Hang a glass encoder disc from a rotor so that its track can be centred to 0.005 mm.

Datum: the rotor's mounting face, z = 0, facing down. It has a bore of radius 55.5 and six M3 threads on radius 64, from 15°. Twelve button heads, 7.6 across and 2.2 high, stand out of the same face on radius 64, from 0°. The disc is 116 outside, 88 inside and 1.5 thick; its upper face belongs at z = −3.5. The light passes at radius 48.5, and everything inside radius 53 must stay open. A fixed sheet of radius 54.5 has its underside at z = +2.5. Fixed parts also lie below z = −4 outside radius 61, and beyond radius 71. Speed is 2 rev/s; the motor warms by some 30 K. Stray light disturbs the reading. 500 a year.

The part has to be true, light and dark, so I turn it from 6061-T6 tube and anodise it black.

Its body is a 3 mm ring out to radius 70. Centring is done by tapping it on the running bearing, so the screw holes are 3.7 mm for M3. A nose of radius 55.2 stands 1.7 up in the rotor's bore and limits the float to 0.3. It ends 0.8 below the fixed sheet. Counterbores sink the M3 heads, and twelve 9 mm holes clear the button heads.

The glass lies on a narrow land, 1.4 wide, which sets its height. Beside the land is a recess 0.2 deep for the adhesive, so the glue's thickness doesn't tilt the disc. Aluminium grows more than glass, and that layer leaves room for an elastic adhesive. A small rim round the disc's edge, with 0.1 of play, places it for bonding.

CAD program (CadQuery, mm):

```python
"""Disc carrier. The rotor's mounting face, z = 0 in the brief, lies at z = 18 here."""

import cadquery as cq

EDGE = 0.3  # broken edges
OUTER_SHOULDER_R = 55.5
OUTER_CLAMP_BOTTOM = 18
OUTER_SCREWS = (64, 12, 0)  # holes on a circle: radius, count, angle of the first
DISC_OUT = 58
DISC_T = 1.5
DISC_BOTTOM = 13
DISC_PLAY, DISC_LAND, BOND_LINE = 0.1, 1.3, 0.2  # the glass lies on a narrow land, and the adhesive in a recess beside it
CARRIER_IN, CARRIER_OUT, CARRIER_BOTTOM, CARRIER_RIM, CARRIER_NOSE, CARRIER_SEAT = 54, 70, 15, 1, 1.7, 16.7
CARRIER_FLOAT, CARRIER_SCREWS = 0.3, (OUTER_SCREWS[0], 6, 15)  # the carrier can be tapped so far each way to centre the track


def holes(pattern, d, top):
    """The holes of a pattern as solids, from the carrier's bottom up to the height top."""
    r, count, start = pattern
    return (
        cq.Workplane("XY", origin=(0, 0, CARRIER_BOTTOM))
        .polarArray(r, start, 360, count)
        .circle(d / 2)
        .extrude(top - CARRIER_BOTTOM)
    )


DISC_TOP, DISC_SEAT_R, NOSE_R = DISC_BOTTOM + DISC_T, DISC_OUT + DISC_PLAY, OUTER_SHOULDER_R - CARRIER_FLOAT
NOSE_TOP = OUTER_CLAMP_BOTTOM + CARRIER_NOSE
CARRIER_SECTION = [
    (CARRIER_IN, DISC_TOP + BOND_LINE),
    (DISC_OUT - DISC_LAND - 1, DISC_TOP + BOND_LINE),
    (DISC_OUT - DISC_LAND, DISC_TOP),
    (DISC_SEAT_R, DISC_TOP),
    (DISC_SEAT_R, CARRIER_BOTTOM - CARRIER_RIM),
    (DISC_SEAT_R + CARRIER_RIM, CARRIER_BOTTOM - CARRIER_RIM),
    (DISC_SEAT_R + CARRIER_RIM, CARRIER_BOTTOM),
    (CARRIER_OUT - EDGE, CARRIER_BOTTOM),
    (CARRIER_OUT, CARRIER_BOTTOM + EDGE),
    (CARRIER_OUT, OUTER_CLAMP_BOTTOM - EDGE),
    (CARRIER_OUT - EDGE, OUTER_CLAMP_BOTTOM),
    (NOSE_R, OUTER_CLAMP_BOTTOM),
    (NOSE_R, NOSE_TOP - EDGE),
    (NOSE_R - EDGE, NOSE_TOP),
    (CARRIER_IN, NOSE_TOP),
]

carrier = (
    cq.Workplane("XZ")
    .polyline(CARRIER_SECTION)
    .close()
    .revolve(360, (0, 0, 0), (0, 1, 0))
    .cut(holes(OUTER_SCREWS, 9, OUTER_CLAMP_BOTTOM))  # room for the clamp screw heads
    .cut(holes(CARRIER_SCREWS, 3.1 + 2 * CARRIER_FLOAT, OUTER_CLAMP_BOTTOM))  # screws
    .cut(holes(CARRIER_SCREWS, 6.5, CARRIER_SEAT))  # screw heads
)

result = carrier
```
